Line and neutral each enter a C13 outlet on one of these. The datum is the floor of the plug's shroud.

- In front of it, a 2 x 4 mm section projects 12 mm and must find its way into the outlet's spring contact.
- Behind it, the section passes a plastic carrier 3.5 mm thick, through a slot of 2.1 x 4.1 mm. A crush rib on each of the slot's four sides grips the blade, with 0.04 mm of interference a side.
- The blade must not pull forward through the carrier at 60 N.
- Soft plastic is injected behind the carrier and must not run through the slot.
- A stranded 1 mm² copper core is joined to the rear by crimping.
- It carries 10 A continuously and is plugged many times, in dry rooms.
- Two go into each plug: 200,000 a year.

Solid brass C260, cold headed from wire, gives blade, flange and crimp barrel in one piece with no seam for the melt to follow. Nickel plating protects the sliding faces.

The flange, 5 mm across and 1.2 mm thick, does two jobs. It covers the slot against the melt, and it bears on about 11.2 mm² of carrier, which is 5.4 MPa at 60 N.

The barrel starts as a tube of 2.8 mm with a 1.5 mm bore, 4.4 mm deep. That is just under three bores, a depth a punch can form. Crimped to a hexagon about 2.4 mm across flats, it closes round the strands.

The front is a cone 1.8 mm long that ends 1.2 mm across. It leads the blade into the outlet, and a header forms it more readily than a chisel edge.

The part in CadQuery (millimetres):

```python
"""Blade."""

from math import pi, sqrt
import cadquery as cq

BLADE = (2, 4)
BLADE_CORNER = 0.4
BLADE_L = 12
BLADE_NOSE, BLADE_TIP_D = 1.8, 1.2  # a header points the nose to a cone, not a chisel
FLANGE_D, FLANGE_T = 5, 1.2
BARREL_D, BARREL_BORE, BARREL_L, CRIMPED_D = 2.8, 1.5, 4.4, 1  # a seamless tube; its hexagon crimp squeezes 1 mm2 of strands to 0.8
CARRIER_T = 3.5
BARREL_Z = CARRIER_T + FLANGE_T + 0.5


def blade_section(inset):
    return (
        cq.Sketch()
        .rect(BLADE[0] - 2 * inset, BLADE[1] - 2 * inset)
        .vertices()
        .fillet(BLADE_CORNER - inset)
        .reset()
    )


def blade_profile(length):
    """(r, z) round a blade with its barrel open, before the flats; z = 0 is the floor of the shroud."""
    r, back, end = BLADE[1] / 2 + BLADE_CORNER / 2, CARRIER_T + FLANGE_T, BARREL_Z + BARREL_L
    return [(0, -length), (BLADE_TIP_D / 2, -length), (r, BLADE_NOSE - length), (r, CARRIER_T), (FLANGE_D / 2, CARRIER_T),
            (FLANGE_D / 2, back), (BARREL_D / 2, back), (BARREL_D / 2, end), (BARREL_BORE / 2, end), (BARREL_BORE / 2, BARREL_Z), (0, BARREL_Z)]


def make_blade(length=BLADE_L, crimped=True):
    """Solid pin with a flange behind the carrier, and a barrel."""
    crimp_area = pi / 4 * (BARREL_D ** 2 - BARREL_BORE ** 2 + CRIMPED_D ** 2)
    part = cq.Workplane("XZ").polyline(blade_profile(length)).close().revolve(360, (0, 0), (0, 1))

    # flats
    carrier_face = cq.Workplane("XY", origin=(0, 0, CARRIER_T))
    core = carrier_face.placeSketch(blade_section(0)).extrude(-CARRIER_T - length)
    flats = carrier_face.circle(FLANGE_D).extrude(-CARRIER_T - length).cut(core)
    part = part.cut(flats)

    if crimped:
        barrel_floor = cq.Workplane("XY", origin=(0, 0, BARREL_Z))
        open_barrel = barrel_floor.circle(FLANGE_D).extrude(2 * BARREL_L)
        crimp = (
            barrel_floor
            .polygon(6, 2 * sqrt(crimp_area / (1.5 * sqrt(3))))
            .circle(CRIMPED_D / 2)
            .extrude(BARREL_L)
        )
        part = part.cut(open_barrel).union(crimp)
    return part


result = make_blade()
```
